On a waterjet's shaft, 29.96 mm in diameter, the impeller pushes forward against a bearing sleeve 292 mm away, and a distance piece must carry that push. The sleeve's end face is flat from 32 to 43 mm in diameter, the impeller's hub from 31 to 46 mm. Thrust reaches 5 kN, and a screw in the shaft's end clamps the whole stack with about 25 kN. The piece turns with the shaft at 3,500 rpm, in seawater, inside a 64 mm tunnel. Twenty are needed a year.

This is a strut that turns in seawater, so 316 tube suits it. I take 35 mm outside with a 2.3 mm wall, which leaves a bore of 30.4 mm. That slides over the shaft with 0.44 mm to spare. No stock tube has this wall: 35 × 2.5 leaves a bore of 30 mm, only 0.04 mm over the shaft, which the tube's own tolerance can use up. So I buy 35 × 3 and bore it out to 30.4 mm from both ends.

The tightest place is the sleeve's face, where the tube bears only from 32 to 35 mm: 158 mm². Clamp and thrust together give 30,000 / 158 = 190 MPa, just under the 205 MPa of annealed 316, and drawn tube is harder. A slightly thinner wall would bear on the same ring, but would sit loosely on the shaft and run out of balance. The ends are faced in the lathe to a length of 292 mm, square to the bore and parallel within 0.02 mm. Sawing alone won't do: the clamp shortens the tube by only 0.16 mm, so an end 0.2 mm out of square would press one side past yield or bend the shaft. Turning it from bar would waste most of the metal, with nothing gained.

CAD program (build123d, mm):

```python
"""Shaft spacer. z runs aft along the shaft: the sleeve's face is at 40, the impeller's at 332."""

from build123d import *

IMPELLER_X = 332
SEAT_D = 35
SEAL_END = 40


def turn(outline, mode=Mode.ADD, at=Location()):
    """Revolves an outline of (radius, z) about the z of a place."""
    with BuildSketch(Plane(at * Location(Plane.XZ))) as half:
        Polygon(*outline, align=None)
    revolve(half.sketch, Axis(at), mode=mode)


def tube(outside, inside, start, end):
    return [(inside / 2, start), (outside / 2, start), (outside / 2, end), (inside / 2, end)]


SPACER_WALL = 2.3
outline = tube(SEAT_D, SEAT_D - 2 * SPACER_WALL, SEAL_END, IMPELLER_X)

with BuildPart() as piece:
    turn(outline)

result = piece.part
```
